The lower floor of a drone's equipment pod, carrying camera and autopilot. x forward, y left, from the pod's centre line.

- It rests on two keels, 2 mm thick, at y ±46.
- M3 pillars pass at x 61 and -99.5, y ±43.5.
- A cross frame, 3 mm thick, stands at x -74 to -71 with 14 mm tabs at y 2 and 30. Side webs, 3 mm thick, with outer faces at y ±48, have 14 mm tabs at x -52 and 20.
- Camera: 0.45 kg, on a foam bed 132 x 80 centred at x -1. Its 62 mm lens looks down at x 20. A 16 mm strap holds it at x -23.
- Autopilot, 44 x 70, at x -106; radios, 16 long, at x -139.
- A servo's shaft and crank screw pass at x -74.75, y -33.
- Landing: 4.3 m/s, stopped in 25 mm.
- 60 a year.

Landing sets the thickness. Stopping from 4.3 m/s in 25 mm is 370 m/s², so the camera presses with 0.45 x 370 = 166 N between keels 90 mm apart. Beside the lens opening 66 mm of board is left under the bed. At 3 mm thick that gives roughly 24 MPa, which good birch plywood carries along its face grain. Across it, three-ply board bears only some 10 MPa, so the tray must be cut with its face grain running across, from keel to keel.

The part is flat and full of holes and slots, so it is cut by laser. It measures 214 x 96 mm, long enough for the radios behind and the pillars in front, and as wide as the side webs.

The lens opening is 66 mm across, 2 mm clear all round, because the camera sinks into its foam. Slots for the frame and edge notches for the webs are 0.2 mm larger than the tabs, so that the box locates itself while its glue sets. Two 17 x 3 mm slots take the strap just outside the foam, and a 12 mm hole clears the servo's shaft.

CAD program (build123d, mm):

```python
"""Tray. Carries camera, autopilot and radios"""

from build123d import *

TAB_T = 1.5
LENS_X = 20
PLY = 3
TRAY_X = (-148, 66)
TRAY_W = 96
TRAY_Z = -131
PILLARS = [(x, s * 43.5) for x in (61, -99.5) for s in (1, -1)]
POD_FRAME_X, FRAME_TABS_Y, FRAME_TAB_W = -74, (2, 30), 14
TRAY_TABS_X = (-52, 20)
SIDE_TAB_L = 14
CRANK_AT = (POD_FRAME_X - TAB_T / 2, -33, TRAY_Z + 0.2)
LENS_D = 62
CUSHION_W = 80
CAMERA_STRAP_X = -23
STRAP_W = 16
CUT = Mode.SUBTRACT


def deck_board(tabs_x):
    """The tray's outline, with the pillars' holes, the slots for the frame's tabs, and notches at tabs_x for those of the side webs."""
    with BuildSketch() as board:
        with Locations((sum(TRAY_X) / 2, 0)):
            RectangleRounded(TRAY_X[1] - TRAY_X[0], TRAY_W, 4)
        with Locations(*PILLARS):
            Circle(1.7, mode=CUT)
        with Locations(*[(POD_FRAME_X + PLY / 2, y) for y in FRAME_TABS_Y]):
            Rectangle(PLY + 0.2, FRAME_TAB_W + 0.2, mode=CUT)
        with Locations(*[(x, s * TRAY_W / 2) for x in tabs_x for s in (1, -1)]):
            Rectangle(SIDE_TAB_L + 0.2, 2 * PLY, mode=CUT)
    return board.sketch


with BuildPart() as tray:
    with BuildSketch():
        add(deck_board(TRAY_TABS_X))
        with Locations((LENS_X, 0)):
            Circle(LENS_D / 2 + 2, mode=CUT)
        with Locations(CRANK_AT[:2]):
            Circle(6, mode=CUT)
        with Locations(*[(CAMERA_STRAP_X, s * (CUSHION_W + PLY) / 2) for s in (1, -1)]):
            Rectangle(STRAP_W + 1, PLY, mode=CUT)
    extrude(amount=PLY)

result = tray.part
```
